In a plasma torch this body holds the insulator and nozzle, leads the arc's current to earth and stands its heat; 300 a year. Depths are on the axis from the underside of the holder. The holder, of anodised aluminium, has an M30 x 1.5 thread, 12 mm long, above that face. An alumina tube, 22.4 mm across and 62 mm long, hangs from the face downwards and is clamped from above by an insulating cap with an M24 x 1.5 thread. The live electrode's collar, 10 mm across, lies 63 to 66 mm down and needs a spark gap of 2 mm to this body. A nozzle 22 mm across screws in from below with an M18 x 1 spigot 8 mm long, its shoulder 106 mm down; it should reach into recesses. A mounting plate stands 28 mm behind the axis down to 59 mm.

Everything sits on one axis, so the barrel is turned from bar. 303 stainless resists hot air and cuts well, and bare metal takes the arc's current to the holder. Anodising insulates, so the holder's M30 thread and underside must be masked from it; otherwise the barrel is not surely earthed and can become live.

The upper bore is 22.5 mm and ends 62 mm down on a ledge, against which the cap clamps the ceramic. Below the ledge the bore is 14 mm. Round the 10 mm collar that leaves exactly the 2 mm in which the arc strikes.

Outside, the body is 40 mm across down to 64 mm, 8 mm clear of the mounting plate. The thick wall spreads the heat. A short cone leads to a neck of 22 mm, the nozzle's own diameter, so the torch can dip into recesses.

Two places are thin: 2 mm round the nozzle's thread, and 1.85 mm between the relief of the M30 thread and the cap's thread. The cap is therefore tightened gently. The threaded end is turned first, then the neck in soft jaws.

The model, in build123d:

```python
"""Barrel."""

from build123d import *

UP = (0, 0, 1)
DOWN = (0, 0, -1)
CUT = Mode.SUBTRACT
TORCH_LUGS = (12, 8)
BARREL_D, BARREL_L, NECK_D, NECK_END, ARC_BORE = 40, 64, 22, 106, 14
BARREL_THREAD = (30, 1.5)
CAP_THREAD = (24, 1.5)
NOZZLE_THREAD = (18, 1)
NOZZLE_SPIGOT = 8
INSULATOR_D = 22
INSULATOR_L = 62


def frame(origin, z_dir, x_dir=None):
    return Plane(origin, x_dir=x_dir or ((0, 1, 0) if abs(z_dir[0]) > 0.9 else (1, 0, 0)), z_dir=z_dir).location


def outline(plane, corners):
    """A sketch through corners (a, b) or (a, b, radius)."""
    with BuildSketch() as sketch:
        with BuildLine():
            Polyline(*[c[:2] for c in corners], close=True)
        make_face()
        for a, b, *radius in corners:
            if radius and radius[0]:
                fillet(sketch.vertices().sort_by_distance((a, b, 0))[0], radius[0])
    return plane * sketch.sketch


def turned(profile, mode=Mode.ADD):
    """A body of revolution about z through (diameter, z) or (diameter, z, radius)."""
    revolve(outline(Plane.XZ, [(d / 2, *rest) for d, *rest in profile]), Axis.Z, mode=mode)


def holes(points, way, d, depth, counterbore=None, countersink=None, point=False):
    """Holes into a face that looks toward way; counterbore is (diameter, depth)."""
    top = (Align.CENTER, Align.CENTER, Align.MAX)
    with Locations(*[frame(p, way) for p in points]):
        Cylinder(d / 2, depth, align=top, mode=CUT)
        if counterbore:
            Cylinder(counterbore[0] / 2, counterbore[1], align=top, mode=CUT)
        if countersink:
            Cone(d / 2, countersink / 2, (countersink - d) / 2, align=top, mode=CUT)
        if point:
            with Locations((0, 0, -depth)):
                Cone(0, d / 2, 0.3 * d, align=top, mode=CUT)


BARREL_TOP = [(BARREL_THREAD[0] - 2, TORCH_LUGS[0]), (BARREL_THREAD[0], TORCH_LUGS[0] - 1), (BARREL_THREAD[0], 0), (BARREL_D - 1, 0), (BARREL_D, -0.5)]
BARREL_NOSE = [(BARREL_D, -BARREL_L), (NECK_D, -BARREL_L - 7), (NECK_D, -NECK_END)]
BARREL_RELIEF, BARREL_RING = (BARREL_THREAD[0] - 2.3, 0, 3), (BARREL_D - 1, -3.5, -3)
BARREL_BORE, CAP_THREAD_L, NOZZLE_THREAD_L = INSULATOR_D + 0.5, TORCH_LUGS[0] + 1, NOZZLE_SPIGOT + 1
NOZZLE_SEAT_L = NOZZLE_THREAD_L + 3


def relief(d, low, high):
    turned([(d, low), (d + 10, low), (d + 10, high), (d, high)], CUT)


with BuildPart() as barrel:
    turned([(0, TORCH_LUGS[0]), *BARREL_TOP, *BARREL_NOSE, (0, -NECK_END)])
    relief(*BARREL_RELIEF)
    relief(*BARREL_RING)
    holes([(0, 0, TORCH_LUGS[0])], UP, ARC_BORE, TORCH_LUGS[0] + NECK_END)
    holes([(0, 0, TORCH_LUGS[0])], UP, BARREL_BORE, TORCH_LUGS[0] + INSULATOR_L, counterbore=(CAP_THREAD[0], CAP_THREAD_L))
    holes([(0, 0, -NECK_END)], DOWN, NOZZLE_THREAD[0] - NOZZLE_THREAD[1], NOZZLE_SEAT_L, counterbore=(NOZZLE_THREAD[0], NOZZLE_THREAD_L))

result = barrel.part
```
